- Closes the rear body of a toy spider and holds down what lies inside. Coordinates in mm: x forward, y left, z up from the floor.
- Sits on a lower shell from x −27 to the tail. The seam rises from z 18.5 to 24.5, and a lip 0.65 thick and 1 high stands up inside it.
- Meets a front upper shell of the same outline at x −27, with a gap of 0.1.
- Two 2 mm screws, from towers that end at z 27.5, at (−43.5, ±15).
- Must keep a 17 g motor in its saddles when the toy is knocked. The can is 20.1 across with flats 15.1 apart, on an axis at y 1.4, z 29.5, from x −32.2 to −57.2.
- Must also hold a circuit board down, top face at z 24.7, on 2 mm pegs at (−73.5, ±10.2).
- Hairy look, with two short spinnerets at the tail.
- Yearly need: 100,000.

Closing the body and clamping its contents can be one job, which saves separate brackets and screws. The shell is injection moulded in ABS with a 1.2 mm wall, and all inner features draw straight down.

Two ribs, at x −36.5 and −50, are cut to the motor's outline and trap the can against its saddles. Two posts come down on the board at z 24.7. Each has a 2.2 mm hole that swallows the locating peg.

The screw bosses are 4.2 mm across at their ends, with a 1.65 mm pilot for thread-forming screws. They start at z 27.5, where the towers end, so the screws pull boss against tower.

A rebate along the edge takes the lower shell's lip with 0.1 mm to spare. Tufts up to 0.6 mm high fade out toward the seam and the waist, where edges must match. The spinnerets lie on the seam, and this shell carries their upper halves, so neither half is undercut.

The part in CadQuery (millimetres):

```python
"""Abdomen shell."""

import math
import cadquery as cq

WALL = 1.2
BELLY_WALL = 1.5
DRAFT = 0.6  # ribs, bosses and pockets
SKIN_DRAFT = 1.5
HIP_Z = 18.5  # the seam's height at the waist and ahead of it
WAIST_X = -27  # where the two upper shells meet
SEAM_GAP = 0.1
LIP_HIGH, LIP_THICK = 1, 0.65
BACK_Z = 47
BODY = (
    (-86.5, 0, 24.5, 24.5, 24.5, 2.2, 2.6),
    (-83, 10.3, 30, 16.5, 24.5, 2.2, 2.8),
    (-78, 15.3, 34, 13, 24.5, 2.2, 3),
    (-70, 20, 38.5, 10.8, 24.5, 2.2, 3.3),
    (-60, 23.3, 43.3, 10, 24.5, 2.2, 3.4),
    (-50, 24.3, 46.3, 10, 24, 2.2, 3.4),
    (-40, 22.5, 45.8, 10, 21.8, 2.3, 3.4),
    (-32, 18, 41.8, 9.8, 19.5, 2.4, 3.6),
    (WAIST_X, 14.6, 37.3, 9.3, HIP_Z, 2.5, 4),
    (-23.5, 17.3, 36.9, 8.7, HIP_Z, 2.5, 4.3),
    (-20, 19.5, 36.7, 8.5, HIP_Z, 2.5, 4.5),
    (-14, 20.1, 34, 8.5, HIP_Z, 2.6, 4.5),
    (-6, 20.2, 32, 8.5, HIP_Z, 2.7, 4.5),
    (6, 20.2, 31.2, 8.5, HIP_Z, 2.7, 4.5),
    (20, 20, 30, 8.5, HIP_Z, 2.7, 4.5),
    (24, 19.2, 28.8, 8.8, HIP_Z, 2.7, 4.5),
    (28, 16.5, 27.2, 9.5, HIP_Z, 2.7, 4.3),
    (31.5, 11, 24, 12.3, HIP_Z, 2.5, 3.5),
    (33.5, 0, HIP_Z, HIP_Z, HIP_Z, 2.3, 3),
)
SPINNERET_Y, SPINNERET_D, SPINNERET_X = 7, 4.2, (-90, -83)
FUR_HIGH, FUR_LONG, FUR_RIDGES = 0.6, 14, 22  # tufts on the abdomen
WHEEL_Y = (0.2, 2.6)
MOTOR_X, MOTOR_Y, MOTOR_Z = -32.2, sum(WHEEL_Y) / 2, 29.5
PILOT_D = 1.6
BOSS_D = 4.2
ABDOMEN_SCREWS, ABDOMEN_SEAT = ((-43.5, 15), (-43.5, -15)), 26.3
TOWER_FLOOR = 1.2
MOTOR_D = 20.1
MOTOR_FLATS = 15.1
MOTOR_LONG = 25
SADDLES_X, SADDLE_THICK = (-36.5, -50), 1.1
BOARD_SIZE, BOARD_AT, BOARD_PEGS, LOCATING_PEG = (16, 28, 1), (-68.5, 0, 23.7), ((-5, 10.2), (-5, -10.2)), 2


def tan(degrees):
    return math.tan(math.radians(degrees))


def polar(r, degrees):
    return r * math.cos(math.radians(degrees)), r * math.sin(math.radians(degrees))


def block(xs, ys, zs, draft=DRAFT):
    """A drafted block. It has its full size at the first z and narrows toward the second."""
    (x0, x1), (y0, y1) = sorted(xs), sorted(ys)
    high = zs[1] - zs[0]
    inset = high * tan(draft)
    return (
        cq.Workplane("XY", origin=((x0 + x1) / 2, (y0 + y1) / 2, zs[0]))
        .rect(x1 - x0, y1 - y0)
        .workplane(offset=high)
        .rect(x1 - x0 - 2 * inset, y1 - y0 - 2 * inset)
        .loft(ruled=True)
    )


def about(middle, half):
    return middle - half, middle + half


def post(at, d, zs, draft=DRAFT):
    """A drafted round post or hole, of diameter d at the first z."""
    high = zs[1] - zs[0]
    cone = cq.Solid.makeCone(d / 2, d / 2 - high * tan(draft), high, cq.Vector(*at, zs[0]), cq.Vector(0, 0, 1))
    return cq.Workplane(obj=cone)


def through(points):
    """A smooth function through (x, value) points that never overshoots them."""
    xs, vs = zip(*points)
    rates = [(vs[k + 1] - vs[k]) / (xs[k + 1] - xs[k]) for k in range(len(xs) - 1)]
    slopes = [rates[0], *(2 * p * q / (p + q) if p * q > 0 else 0 for p, q in zip(rates, rates[1:])), rates[-1]]

    def value(x):
        k = min(max(sum(a <= x for a in xs) - 1, 0), len(rates) - 1)
        h = xs[k + 1] - xs[k]
        t = min(max((x - xs[k]) / h, 0), 1)
        return (1 + 2 * t) * (1 - t) ** 2 * vs[k] + t * (1 - t) ** 2 * h * slopes[k] + t * t * (3 - 2 * t) * vs[k + 1] + t * t * (t - 1) * h * slopes[k + 1]
    return value


def evenly(points, count):
    """count + 1 points at even steps along a polyline of tuples."""
    run = [0]
    for a, b in zip(points, points[1:]):
        run.append(run[-1] + math.dist(a, b))
    out = []
    i = 0
    for k in range(count + 1):
        s = run[-1] * k / count
        while i < len(points) - 2 and run[i + 1] <= s:
            i += 1
        t = (s - run[i]) / (run[i + 1] - run[i])
        out.append(tuple(a + (b - a) * t for a, b in zip(points[i], points[i + 1])))
    return out


def tuft(k, along, long):
    """0 to 1: every second point of a section rises and falls along the surface, out of step with its neighbours."""
    return k % 2 * (0.5 + 0.5 * math.sin(2 * math.pi * along / long + 1.2 * k * k))


half_squared = through([(r[0], r[1] ** 2) for r in BODY])
high_squared = through([(r[0], (r[2] - r[4]) ** 2) for r in BODY])
seam_height = through([(r[0], r[4]) for r in BODY])
upper_fullness = through([(r[0], r[5]) for r in BODY])


def sizes(x, wall=0):
    """Half width, height from the seam, seam and fullness of the body at x, or of the room a wall inside it."""
    seam = seam_height(x)
    ball = [polar(wall, a) for a in range(0, 181, 6)] if wall else [(0, 0)]
    return (min(math.sqrt(max(half_squared(x + d), 0)) - r for d, r in ball),
            min(math.sqrt(max(high_squared(x + d), 0)) + (seam_height(x + d) - seam) - r for d, r in ball),
            seam, upper_fullness(x))


def stations(wall, xs, step):
    """Places along the body, at even steps of its outline."""
    fine = [(x, *sizes(x, wall)[:2]) for x in (xs[0] + (xs[1] - xs[0]) * (1 - math.cos(math.pi * k / 600)) / 2 for k in range(601))]
    fine = [p for p in fine if min(p[1:]) > 0.8]
    return [p[0] for p in evenly(fine, round(sum(map(math.dist, fine, fine[1:])) / step))]


def section(x, half, high, seam, fullness, count, relief):
    """Half a superellipse that leans in from the seam by the draft."""
    lean = tan(SKIN_DRAFT) * high
    turns = [polar(1, k * 0.9) for k in range(1, 200)]
    arch = [(math.copysign(abs(c) ** (2 / fullness), c) * (half - lean * s ** (2 / fullness)), high * s ** (2 / fullness)) for c, s in turns]
    arch = evenly([(half, 0), *arch, (-half, 0)], count)
    points = [cq.Vector(x, y, seam + z + (relief(k, x, y, z) if relief else 0)) for k, (y, z) in enumerate(arch)]
    ways = [cq.Vector(0, -lean, way * high).normalized() * math.dist(arch[0], arch[1]) for way in (1, -1)]
    return cq.Wire.assembleEdges([
        cq.Edge.makeSpline(points, tangents=ways, parameters=list(range(count + 1)), scale=False),
        cq.Edge.makeLine(points[-1], points[0]),
    ])


def skin(wall, reach, xs, count=16, step=2.5, relief=None):
    """The upper half of the body, or of the room inside its wall. It may reach past the seam."""
    wires = []
    for x in stations(wall, xs, step):
        half, high, seam, fullness = sizes(x, wall)
        wires.append(section(x, half, high + reach, seam - reach, fullness, count, relief))
    return cq.Workplane(obj=cq.Solid.makeLoft(wires))


def seam_plate(inset, zs, xs, draft=SKIN_DRAFT):
    """The body's outline, inset, between two heights that are measured from the seam."""
    wires = []
    for x in stations(inset, xs, 2):
        half, _, seam, _ = sizes(x, inset)
        narrow = half - abs(zs[1] - zs[0]) * tan(draft)
        corners = [(x, half, seam + zs[0]), (x, narrow, seam + zs[1]), (x, -narrow, seam + zs[1]), (x, -half, seam + zs[0])]
        wires.append(cq.Wire.makePolygon([cq.Vector(*p) for p in corners], close=True))
    return cq.Workplane(obj=cq.Solid.makeLoft(wires))


def past_seam(reach=60):
    """All that lies below the seam, which is level ahead of the waist and rises behind it."""
    rise = [(x, seam_height(x)) for x in range(-60, WAIST_X + 1, 3)]
    far = HIP_Z - reach
    return (
        cq.Workplane("XZ", origin=(0, reach, 0))
        .spline(rise, tangents=[(1, 0), (1, 0)])
        .lineTo(2 * reach, rise[-1][1])
        .lineTo(2 * reach, far)
        .lineTo(-2 * reach, far)
        .lineTo(-2 * reach, rise[0][1])
        .close()
        .extrude(2 * reach)
    )


def fur(k, x, y, z):
    return FUR_HIGH * tuft(k, x, FUR_LONG) * min(z / 6, 1, (WAIST_X - x) / 5)


def spinneret(y):
    """A stub on the seam at the tail; each shell has its half."""
    (tip, root), r = SPINNERET_X, SPINNERET_D / 2
    return (
        cq.Workplane("XZ", origin=(0, y, BODY[0][4] + 0.1))
        .moveTo(tip, 0)
        .threePointArc((tip + 0.35, 0.8), (tip + 1.1, 1.2))
        .lineTo(root, r)
        .lineTo(root, 0)
        .close()
        .revolve(360, (0, 0, 0), (1, 0, 0))
    )


def motor_room():
    """The can of the motor, with play, along X."""
    can = cq.Workplane("YZ", origin=(MOTOR_X, MOTOR_Y, MOTOR_Z)).circle((MOTOR_D + 0.06) / 2).extrude(-MOTOR_LONG)
    return can.intersect(block((MOTOR_X + 1, MOTOR_X - MOTOR_LONG - 1), about(0, MOTOR_D), about(MOTOR_Z, MOTOR_FLATS / 2), draft=0))


def board_point(x, y):
    return BOARD_AT[0] + x, BOARD_AT[1] + y


ABDOMEN_XS = (BODY[0][0], WAIST_X - SEAM_GAP / 2)
LIP_XS = (BODY[0][0], WAIST_X - 3)

inside = skin(WALL / 2, 4, (BODY[0][0], WAIST_X + 2))
shell = (
    skin(0, 0.4, ABDOMEN_XS, 2 * FUR_RIDGES, 1.7, fur)
    .union(spinneret(SPINNERET_Y))
    .union(spinneret(-SPINNERET_Y))
    .cut(past_seam())
    .cut(skin(WALL, 1, (BODY[0][0], WAIST_X + 1)))
)
# rebate for the belly's lip
shell = shell.cut(seam_plate(BELLY_WALL - LIP_THICK - SEAM_GAP, (-0.5, LIP_HIGH + 0.1), (LIP_XS[0], LIP_XS[1] + 0.3)))

# screw bosses, ribs that clamp the motor, and posts that clamp the board
boss_z, board_z = ABDOMEN_SEAT + TOWER_FLOOR, BOARD_AT[2] + BOARD_SIZE[2]
for at in ABDOMEN_SCREWS:
    shell = shell.union(post(at, BOSS_D, (boss_z, BACK_Z), -DRAFT).intersect(inside))
for x in SADDLES_X:
    saddle = block(about(x, SADDLE_THICK / 2 - 0.1), about(MOTOR_Y, 9.5), (MOTOR_Z + 5, BACK_Z), draft=-DRAFT)
    shell = shell.union(saddle.cut(motor_room()).intersect(inside))
for at in BOARD_PEGS:
    shell = shell.union(post(board_point(*at), BOSS_D - 0.2, (board_z, BACK_Z), -DRAFT).intersect(inside))
for at in ABDOMEN_SCREWS:
    shell = shell.cut(post(at, PILOT_D + 0.05, (boss_z, boss_z + 10.5), 0.5))
for at in BOARD_PEGS:
    shell = shell.cut(post(board_point(*at), LOCATING_PEG + 0.2, (board_z, board_z + 7)))

result = shell
```
